- Carries the two transport wheels of a portable ball launcher, pulled over paths and courts in the open.
- Datum: the middle of the axle, with distances along it.
- The frame holds it in two steel lugs, each 3 mm thick, with outer faces at ±128 mm and 13 mm holes.
- The wheels turn freely on it. Their plastic naves run from ±133 to ±173 mm, with bores of 10.3 mm at the middle that open slightly toward the ends.
- Worst load: a person leans on the pull handle with the hopper full, which puts 540 N on each wheel, centred at ±153 mm.
- The axle must stay put sideways, and a club must be able to change a wheel with hand tools.
- Needed: 3,000 a year.

Bending just outside the lugs decides this part. I use 12.7 mm bright bar in free-cutting steel, which fits the 13 mm holes without turning its middle, and zinc-plate it for outdoor use.

Each end is turned to a 10 mm journal. The shoulder at 132.8 mm and the end face at 173.3 mm leave the nave 0.5 mm of end play, so a screw and washer can be tightened on the axle without clamping the wheel. The M5 threads are 11 mm deep.

Grooves for E-clips start 0.4 mm outside the lugs and keep the bar from sliding. They are also the weakest section, 10 mm across: 540 N × 24.6 mm / 98 mm³ = 135 MPa. Cold-drawn bar yields at roughly 400 MPa, which leaves room for the notch and for kerbs.

CAD program (CadQuery, mm):

```python
"""Axle. Runs through both lugs of the base, between two E-clips, with a journal at each end."""

import cadquery as cq

TYRE_W = 38
TRACK = 306
ARCH_X = TRACK / 2 - TYRE_W / 2 - 4
JOURNAL_D = 10
PITCH = {3: 0.5, 4: 0.7, 5: 0.8, 6: 1, 8: 1.25, 10: 1.5, 12: 1.75}
LUG_X = ARCH_X - 2
AXLE_D = 12.7
CLIP_X = LUG_X + 0.4
CLIP_GROOVE = 1.25
CLIP_D = 10
AXLE_SCREW_DEEP = 11
AXLE_SHOULDER, AXLE_END = TRACK / 2 - TYRE_W / 2 - 1.2, TRACK / 2 + TYRE_W / 2 + 1.3


def turned(*points):
    """A solid of revolution about z from corners (r, z)."""
    return cq.Workplane("XZ").polyline(points).close().revolve(360, (0, 0), (0, 1))


def tapped(d, deep):
    """A blind tapped hole that goes down from z = 0, with the core hole under its thread."""
    core, floor = (d - PITCH[d]) / 2, -deep - 2 * PITCH[d]
    return turned((0, 0), (d / 2, 0), (d / 2, -deep), (core, -deep), (core, floor), (0, floor - 0.6 * core))


r, j = AXLE_D / 2, JOURNAL_D / 2
end = [
    (r, CLIP_X),
    (CLIP_D / 2, CLIP_X),
    (CLIP_D / 2, CLIP_X + CLIP_GROOVE),
    (r, CLIP_X + CLIP_GROOVE),
    (r, AXLE_SHOULDER - 0.3),
    (r - 0.3, AXLE_SHOULDER),
    (j, AXLE_SHOULDER),
    (j, AXLE_END - 0.4),
    (j - 0.4, AXLE_END),
    (0, AXLE_END),
]
axle = turned(*((x, -z) for x, z in end[::-1]), *end)
hole = tapped(5, AXLE_SCREW_DEEP).translate((0, 0, AXLE_END))

result = axle.cut(hole).cut(hole.mirror("XY"))
```
